- Steadies the inner end of a circuit board in a robot's tail. The board's outer end is soldered to a plug in the tail's lid.
- Datum: the middle of the bay's flat floor, looking in from the open end.
- Bay: a slot 16.5 mm wide with end centres 6.5 mm above and below the datum, and 30 mm deep.
- Board: 22 mm high and 1.2 mm thick, standing upright with its faces 4.0 and 5.2 mm to one side. Its edge stops 1 mm short of the floor. It goes in blind as the lid closes.
- Six motor leads enter through an 8.2 mm hole in the floor, 10.5 mm below the datum.
- Loads: the board's own weight and jolts. Dry air, up to about 45 °C.
- 200 a year; no tooling money.

With no tooling money and almost no load, the bracket is printed in PA12. That also allows a shape that follows the bay and needs no screws in a place no driver reaches.

It is a hoop 4 mm long with a 1.2 mm wall, 0.15 mm smaller than the bay all round, and open over 20 mm of its height on the board's side. It drops onto the floor, and the bay's outline keeps it from turning. The middle stays open, so the leads pass through from the floor.

Two slots hold the board's corners. They are 1.5 mm wide for a 1.2 mm board, take it in 3 mm deep with 0.15 mm of play on each face, and reach only about 1 mm over each edge, which leaves the faces free for components. Their mouths widen by 0.4 mm all round, because the board arrives unseen: at its top and bottom edges too it has only 0.15 mm of play, and would catch on a square step. At the mouths' outer corners this leaves 0.45 mm of wall, which grows to 1 mm where the bevel ends, 0.8 mm further in. The slots' floor lies 0.5 mm clear of the board, so that the lid seats on the tail and not on the board: the print can be 0.2 mm out, the board's outline 0.15 mm and its soldering 0.1 mm, 0.45 mm together. A gap of 0.15 mm, as on the faces, would be 0.3 mm short of that. The slots' floor is then 0.5 mm thick, and the bay's floor backs it.

The model, in CadQuery:

```python
"""Board bracket. An open hoop on the bay's floor, with two slots that steady the board's inner corners.
Origin on that floor, 9.5 mm above the bay's middle. X runs toward the bay's open end, Y toward the board's side, and Z up."""

import cadquery as cq

BEAM = 20
LEAD_IN = 0.4
CASE_D = 44

TAIL_END = 47
BAY_TOP, BAY_SPAN, BAY_D = -3, 13, 16.5  # height of the upper centre, down to the lower one, and the width
BAY_FLOOR = 17
BAY_MIDDLE = BAY_TOP - BAY_SPAN / 2
BOARD_LENGTH, BOARD_WIDTH, BOARD_THICKNESS = 24, 22, 1.2
BRACKET_LENGTH, BRACKET_WALL, BRACKET_PLAY, BRACKET_LIP = 4, 1.2, 0.15, 1
BRACKET_GAP = 0.5  # from the slots' floor to the board: print, outline and soldering can take up 0.45
PANEL_NECK = 5
PANEL_BODY = 8
BOARD_FRONT = TAIL_END - PANEL_NECK - BOARD_LENGTH
BOARD_Y = PANEL_BODY / 2  # the board's face toward the bay's middle


def oval(inset):
    """Two arcs, one over the other, and their tangents."""
    width = BAY_D - 2 * inset
    return (
        cq.Workplane("YZ", origin=(0, 0, BAY_MIDDLE))
        .slot2D(BAY_SPAN + width, width, 90)
        .extrude(BRACKET_LENGTH)
    )


def block(x, y, width, height):
    """A block from x to the bracket's open end, centred on y and the bay's middle."""
    return (
        cq.Workplane("YZ", origin=(x, y, BAY_MIDDLE))
        .rect(width, height)
        .extrude(BRACKET_LENGTH - x)
    )


middle, slot = BOARD_Y + BOARD_THICKNESS / 2, BOARD_THICKNESS + 2 * BRACKET_PLAY
bracket = (
    oval(BRACKET_PLAY)
    .cut(oval(BRACKET_PLAY + BRACKET_WALL))
    .union(block(0, middle, slot + 2 * BRACKET_WALL, CASE_D))
    .cut(block(0, middle - slot / 2 - BRACKET_WALL + BEAM / 2, BEAM, BOARD_WIDTH - 2 * BRACKET_LIP))
    .intersect(oval(BRACKET_PLAY))
)

floor, mouth = BOARD_FRONT - BAY_FLOOR - BRACKET_GAP, BRACKET_LENGTH - 2 * LEAD_IN
height = BOARD_WIDTH + 2 * BRACKET_PLAY
bracket = bracket.cut(block(floor, middle, slot, height))

# the mouths widen all round
mouths = (
    cq.Workplane("YZ", origin=(mouth, middle, BAY_MIDDLE))
    .rect(slot, height)
    .workplane(offset=2 * LEAD_IN)
    .rect(slot + 2 * LEAD_IN, height + 2 * LEAD_IN)
    .loft()
)

result = bracket.cut(mouths)
```
